- Needed: 1,000 a year, two for each cleaning robot. Each ties one stay of the push handle to the frame.
- Datum: the top of a 5 mm painted steel plate, midway between the stay's two bolts.
- The stay is a horizontal tube of 22 mm that runs fore and aft, its centre line 78.3 mm above the plate. Two M6 bolts pass it crosswise, 30 mm before and behind the datum.
- The bracket lies against the tube's inboard side. The plate ends 11 mm inboard of that contact, at a tank.
- A tank clamp stands on the plate, 65 mm behind the datum.
- Worst load: 400 N, up or down, on the handle 254 mm behind the datum. Sideways, each bracket gets 200 N.
- Indoors, damp.

The vertical load is the large one. Taken about the far bolt, the near one carries 400 x 284 / 60 = 1,890 N. An upright plate beside the tube takes this in its own plane, where it is stiffest: 1,890 / (5 x 6) = 63 MPa at the bolt.

Sideways the same plate bends. It is 5 mm thick and 120 mm long at its foot, so 200 N at 78 mm gives about 31 MPa. The handle's lever adds some twist, which is still to be tested.

So the bracket is an L of 5 mm S235, laser-cut and bent once. Its foot turns outward under the tube, since inboard the plate soon ends. It is welded down and painted with the frame.

The 120 mm foot spreads the moment, and stays 5 mm clear of the tank clamp. Toward the top the upright narrows to what the bolts need. The holes are 6.6 mm, so the bolts go in despite small errors of bending and welding.

CAD program (CadQuery, mm):

```python
"""Handle bracket."""

import math
import cadquery as cq

HANDLE_R = 298
HANDLE_TILT = 7.5
HANDLE_CREST = (0, -250, 1054)
STAY_X = 205
STAY_BOLTS = (55, 115)
CROWN_Z, CROWN_T = 960, 5
CROWN_TOP = CROWN_Z + CROWN_T
HEAVY_T = 5

STAY_ANGLE = math.asin(STAY_X / HANDLE_R)
STAY_Z = HANDLE_CREST[2] - HANDLE_R * (1 - math.cos(STAY_ANGLE)) * math.sin(math.radians(HANDLE_TILT))


def make_handle_bracket():
    """Origin on the crown plate, between the two bolts; the stay lies against the face x = 0."""
    h, half = STAY_Z - CROWN_TOP, (STAY_BOLTS[1] - STAY_BOLTS[0]) / 2
    angle = (
        cq.Workplane("XZ")
        .polyline([(-HEAVY_T, h + 20), (-HEAVY_T, 0), (34, 0), (34, HEAVY_T), (0, HEAVY_T), (0, h + 20)])
        .close()
        .extrude(60, both=True)
    )
    angle = angle.edges("|Y").edges(cq.selectors.NearestToPointSelector((0, 0, HEAVY_T))).fillet(HEAVY_T)
    angle = angle.edges("|Y").edges(cq.selectors.NearestToPointSelector((-HEAVY_T, 0, 0))).fillet(2 * HEAVY_T)

    outline = (
        cq.Workplane("YZ")
        .polyline([(60, -1), (60, 20), (half + 16, h + 16), (-half - 16, h + 16), (-60, 20), (-60, -1)])
        .close()
        .extrude(50, both=True)
        .edges("|X and (not >Z) and (not <Z)")
        .fillet(10)
        .edges("|X and >Z")
        .fillet(12)
    )
    holes = cq.Workplane("YZ").pushPoints([(-half, h), (half, h)]).circle(6.6 / 2).extrude(50, both=True)
    return angle.intersect(outline).cut(holes)


result = make_handle_bracket()
```
